Eight of these per drone, 2,400 a year: the bearing on which a folding arm turns in a frame plate.

Working outward from the bottom of its seat in the aluminium arm root:
- The seat is 7 mm across and 2 mm deep.
- A plastic shim with a 7.3 mm bore stands 0.5 mm proud of the root.
- The frame plate lies on the shim. It is 1.2 mm thick, with a reamed 7 mm hole.

An M4 screw with a 7.6 mm head goes through the middle into the root and is tightened fully. The arm must still swing by hand, through 127°, a few times a day. In a hard landing the plate pushes sideways with up to 630 N. Expect rain and grit.

The screw has to clamp hard while the plate stays free, so the bush must be slightly longer than the stack it passes through. Seat, proud shim and plate add up to 2 + 0.5 + 1.2 = 3.7 mm. The barrel is 3.95 mm long, which leaves 0.25 mm of float under the flange.

It is turned from stainless 303, which machines cleanly and doesn't rust in the joint. The barrel is 6.95 mm across, for 0.05 mm of play in the reamed hole. A 4.3 mm bore clears the M4 screw and leaves a 1.3 mm wall. The side load gives 630 / (6.95 × 1.2) = 76 MPa against the plate.

The flange is 10 mm across and 1.3 mm thick. It supports the whole screw head and overlaps the plate by 1.5 mm all round, so the plate can't lift off. A 0.3 mm chamfer leads the barrel into its seat.

CAD program (CadQuery, mm):

```python
"""Pivot bush."""

import cadquery as cq

CLEAR = {2: 2.4, 2.5: 2.9, 3: 3.4, 4: 4.3}
BUSH_D, BUSH_SEAT, BUSH_FLANGE_D, BUSH_FLANGE_T, PLAY = 7, 2, 10, 1.3, 0.05
SHIM_T = 1
SHIM_SEAT = 0.5
END_FLOAT = 0.25
PLATE_T = 1.2

BUSH_L = BUSH_SEAT - SHIM_SEAT + SHIM_T + PLATE_T + END_FLOAT
BUSH_PROFILE = [(CLEAR[4] / 2, 0), ((BUSH_D - PLAY) / 2 - 0.3, 0), ((BUSH_D - PLAY) / 2, 0.3), ((BUSH_D - PLAY) / 2, BUSH_L), (BUSH_FLANGE_D / 2, BUSH_L),
                (BUSH_FLANGE_D / 2, BUSH_L + BUSH_FLANGE_T), (CLEAR[4] / 2, BUSH_L + BUSH_FLANGE_T)]

result = cq.Workplane("XZ").polyline(BUSH_PROFILE).close().revolve(360, (0, 0, 0), (0, 1, 0))
```
